A 7 mm square angle sensor sits in a pocket in the ceiling of a servo's electronics bay. Something must keep it from dropping out. Sizes are from the axis of one M1.6 threaded hole in that ceiling.

- The sensor's near edge is 1.6 away. Its face lies 0.8 above the ceiling's surface.
- A rubber pad, 1.1 x 4.2 and 1.0 thick, presses on the sensor with its centre 2.2 away. It pushes back with up to about 3 N.
- The sensor's rotor starts 3.0 away and must stay free. Its live solder tags start 3.1 away along and 2.7 to one side.
- The bay's wall is 1.5 away on the opposite side.
- A circuit board's edge passes 1.4 below the ceiling.
- Dew can reach the bay. 6,000 a year.

A flat strip under one screw does the job, because the pad makes up the 0.8 step and no bend is needed. That leaves two strokes of a progressive die: pierce the hole, blank the outline.

It reaches 2.8 toward the sensor, enough to back the whole pad and still 0.2 short of the rotor. The heel is 1.4, 0.1 off the bay's wall, which also keeps the clip from turning as the screw is driven. At 5 wide it covers the pad's length.

Stainless 301 spring steel stands the dew. At 0.4 thick it leaves 1.0 above the board. The weakest section is across the 1.7 hole, 3.3 wide: 3 N × 2.2 mm / 0.088 mm³ = 75 MPa, far below yield.

The model, in CadQuery:

```python
"""Sensor clip."""

import cadquery as cq

SCREW_HOLE = 1.7
CLIP_W = 5
CLIP_T = 0.4
CLIP_REACH = 2.8
CLIP_HEEL = 1.4
CLIP_R = 0.6

clip = (
    cq.Workplane("XY")
    .center((CLIP_HEEL - CLIP_REACH) / 2, 0)
    .rect(CLIP_HEEL + CLIP_REACH, CLIP_W)
    .extrude(CLIP_T)
    .edges("|Z")
    .fillet(CLIP_R)
    .cut(cq.Workplane("XY").circle(SCREW_HOLE / 2).extrude(CLIP_T))
)

result = clip
```
